Drive a servo's output wheel, which has 31 teeth of module 0.5, profile shift −0.4 and a 3.5 mm face from z 0 up, on an axis 11.25 mm away. The pinion turns on a fixed, hardened 2 mm pin between thrust faces at z 0 and z 6.55, greased, at up to 170 rpm; a hard wheel 2.7 mm thick sits on it with its lower face at z 3.7 and brings in 1.41 N m at stall, through a 7.69 mm hole with 14 inner teeth that match the pinion's gaps and end at 6.7 mm. Together both meshes press it on the pin with about 560 N, its teeth can't be ground after hardening, and 20,000 are needed a year.

The centre distance and the mate fix 14 teeth of module 0.5. A shift of +0.4 avoids undercut and balances the wheel's −0.4. The gear is turned and hobbed from 16MnCr5, and the working teeth are case hardened. They are cut 0.02 mm thin, to run free unground; more would narrow the tips.

A hob can't run out against a wheel, so the teeth are cut along the whole 6.45 mm. Over 2.8 mm they are then turned down from 8.4 to 7.7 mm. This stub stays soft and presses 0.01 mm tight into the hard wheel, whose inner teeth take the torque. The step stops the wheel at its height.

The bore is 2.03 mm and runs the full length: 560 / (2 × 6.45) is about 43 MPa on the pin at stall. The bore is chamfered at the toothed end, where the pin enters, and at the stub's end.

The part in FreeCAD (millimetres):

```python
"""Third pinion, drawn upside down: z = 0 is the stub's end, which is the upper end in the servo. The pin enters from the toothed end."""

import math
import FreeCAD as App
import Part
from FreeCAD import Vector

Z = Vector(0, 0, 1)
PINION_THIN = 0.02

# the third pinion's teeth
module, count, shift, tip_d, backlash = 0.5, 14, 0.4, 8.4, PINION_THIN
PRESSURE_ANGLE = 20

pitch_r = module * count / 2
tip_r = tip_d / 2
root_r = pitch_r - module * (1.25 - shift)

PIN_D = 2
PIN_PLAY = 0.03
STUB_LEAD = 0.15
BORE_LEAD = 0.1
length, stub_d, stub_l = 6.45, 7.7, 2.8
bore = (PIN_D + PIN_PLAY) / 2


def tan(degrees):
    return math.tan(math.radians(degrees))


def turned(profile):
    """A solid of revolution about z, from its (radius, z) corners."""
    points = [Vector(r, 0, z) for r, z in profile]
    face = Part.Face(Part.makePolygon(points + points[:1]))
    return face.revolve(Vector(0, 0, 0), Z, 360)


def flank(outer, steps=4):
    """One involute flank of the gap that follows the tooth on +x, as (radius, radians from the gap's middle)."""
    pressure = math.radians(PRESSURE_ANGLE)
    base = pitch_r * math.cos(pressure)
    half_tooth = (module * (math.pi / 2 + 2 * shift * math.tan(pressure)) - backlash) / (2 * pitch_r)
    first, last = (math.sqrt(max(r / base, 1) ** 2 - 1) for r in (root_r, outer))
    rolls = [first + (last - first) * k / steps for k in range(steps + 1)]
    return [(base * math.hypot(1, t), math.pi / count - half_tooth - math.tan(pressure) + pressure + t - math.atan(t)) for t in rolls]


def gap_side(points, foot, peak):
    """The edges of one side of a gap, from its foot out to its peak."""
    edges = []
    if points[0].Length > root_r + 0.001:
        edges.append(Part.LineSegment(foot, points[0]).toShape())
    curve = Part.BSplineCurve()
    curve.interpolate(points)
    edges.append(curve.toShape())
    edges.append(Part.LineSegment(points[-1], peak).toShape())
    return edges


def tooth_gaps():
    """All the gaps of a gear that has a tooth on +x, as solids."""
    outer = tip_r + module / 20
    side = [Vector(r * math.cos(angle), r * math.sin(angle), 0) for r, angle in flank(outer)]
    other_side = [Vector(p.x, -p.y, 0) for p in side]
    foot = side[0] * (root_r / side[0].Length)
    other_foot = Vector(foot.x, -foot.y, 0)
    peak = Vector(outer + module, 0, 0)
    root = Part.Arc(other_foot, Vector(root_r, 0, 0), foot).toShape()
    edges = gap_side(side, foot, peak) + gap_side(other_side, other_foot, peak)[::-1] + [root]
    gap = Part.Face(Part.Wire(edges)).extrude(Z * length)
    return [gap.rotated(Vector(0, 0, 0), Z, (k + 0.5) * 360 / count) for k in range(count)]


def pinion_profile():
    """A pinion's blank, with z = 0 on the end of its stub."""
    stub, edge = stub_d / 2, 0.1
    return [(bore + BORE_LEAD, 0), (stub - STUB_LEAD * tan(30), 0), (stub, STUB_LEAD), (stub, stub_l), (tip_r, stub_l), (tip_r, length - edge),
            (tip_r - edge, length), (bore, length), (bore, BORE_LEAD)]


def cut_pinion():
    # the blank's seam lies in the middle of a gap, so that no tooth is split
    blank = turned(pinion_profile()).rotated(Vector(0, 0, 0), Z, 180 / count)
    return blank.cut(tooth_gaps())


gear = cut_pinion()
gear = gear.cut(Part.makeCone(bore, bore + BORE_LEAD, BORE_LEAD, Vector(0, 0, length - BORE_LEAD)))

result = gear.removeSplitter()
Part.show(result)
```
